Fans draw about 550 m³/h through the filtered front panel of a UPS cabinet, and this seal keeps dusty room air from slipping in unfiltered under the panel; 800 are needed a year. It travels with the panel, which is taken off for battery and filter changes, and closes the 10.5 mm between the panel's inner face and the front of the base. Measured down from the base's top face, the base's edge is rounded over the first 6 mm and flat below, the panel's lower flange begins at 16.5 mm, the panel's hooks lie directly above 0, where the seals of its two sides also end, and the panel is flat for 513 mm between its side bends.

A plain strip of self-adhesive foam is enough here: the gap is straight, and foam takes up the errors of two folded parts. It is cut to length from stock, so it needs no tool.

The strip is 14 mm deep in a gap of 10.5 mm, a squeeze of 3.5 mm or 25%. That keeps it in contact if the panel hangs a millimetre or two further out. It is 12 mm high, with its top level with the base's top face. There it meets the ends of the side seals and stays below the hooks. Its lower 6 mm press on the flat front of the base, and the squeeze lets the upper half follow most of the rounded edge. Below it, 4.5 mm stay free to the panel's flange. At 513 mm it fills the whole flat between the side bends, so only 1.5 mm at each side bend is left open.

The model, in CadQuery:

```python
"""Sill seal, not squeezed. z points up from its lower face, which lies 12 mm below the base's top face."""

import cadquery as cq

SKIN_T = 1.5
PANEL_HALF = 259.5
SILL_SEAL = (2 * (PANEL_HALF - 2 * SKIN_T), 14, 12)  # bears on the front of the base

long, deep, high = SILL_SEAL

result = cq.Workplane("XY").box(long, deep, high, centered=(True, True, False))
```
